A condenser lens throws the image of a 150 W xenon arc onto a slit in the wall of our optical housing. This part carries the lens out from that wall towards the lamp.

All distances run along the beam from the wall's inner face, where the slit plate lies. The wall is 10 mm thick and has a 16 mm hole on the beam; an M3 set screw comes down into the hole at 5 mm. The middle of the lens belongs at 69.4 mm. The lens is 25 mm across and 2 mm thick at its edge, and each face bulges by a further 2.8 mm inside a flat rim 1 mm wide. It will be cemented.

At 76.4 mm stands the lamp house's sheet wall, with a 28 mm hole. Between the walls there is room for a diameter of 32 mm from 12 mm on. Expect strong ultraviolet light and lamp heat. Stray light must not reach the slit. 1,000 a year.

Ultraviolet light and lamp heat speak against plastic, and every surface is round, so the tube is turned from 6061-T6 aluminium. It is black anodised inside and out to swallow stray light.

A spigot of 15.94 mm slides into the wall's hole and ends 1.4 mm short of the slit plate. Its wall is 2 mm thick under the set screw. The tube widens only beyond the housing wall, so no shoulder fixes its depth and the lens can be slid into focus before the screw is tightened.

The lens sits in a 25.1 mm bore against a shoulder 67 mm from the spigot's end. Its bulge is 23 mm across and the shoulder's hole 22 mm, so the glass rests on the hole's edge, and its flat rim stands 0.25 mm off the shoulder: 1.4 + 67 + 0.25 + 1 = 69.65 mm to its middle. Sliding the tube 0.25 mm inward brings that to 69.4 mm. The tube's rim stands 0.95 mm beyond the bulge and guards the glass.

The outside is 30 mm, wider than the lamp house's hole, and stops 2 mm short of it. The bore narrows from 22 to 12 mm. The cone of light to the slit's middle is there only 22 × 22.4 / 69.4 = 7 mm wide.

The part in OpenSCAD (millimetres):

```openscad
// Lens tube. z = 0 is the spigot's end, 1.4 mm from the wall's inner face; z points to the lamp.
// The _X values count from the instrument's front; the wall's inner face is at 289.6.

$fn = 96;

TUBE_X = 291;
TUBE_SEAT = 16;
TUBE_D = 30;
CONDENSER_X = 359;
CONDENSER_D = 25;
HOUSE_X = 366;

LENS_TUBE_L = HOUSE_X - 2 - TUBE_X;
CONDENSER_SEAT = CONDENSER_X - 1 - TUBE_X;
SPIGOT_L = 11;

// (radius, z) corners
LENS_TUBE_OUTSIDE = [
    [TUBE_SEAT / 2 - 0.03, 0],
    [TUBE_SEAT / 2 - 0.03, SPIGOT_L],
    [TUBE_D / 2, SPIGOT_L + 7],
    [TUBE_D / 2, LENS_TUBE_L]
];
LENS_TUBE_BORE = [
    [CONDENSER_D / 2 + 0.05, LENS_TUBE_L],
    [CONDENSER_D / 2 + 0.05, CONDENSER_SEAT],
    [11, CONDENSER_SEAT],
    [11, 24],
    [6, 21]
];

rotate_extrude()
    polygon(concat([[6, 0]], LENS_TUBE_OUTSIDE, LENS_TUBE_BORE));
```
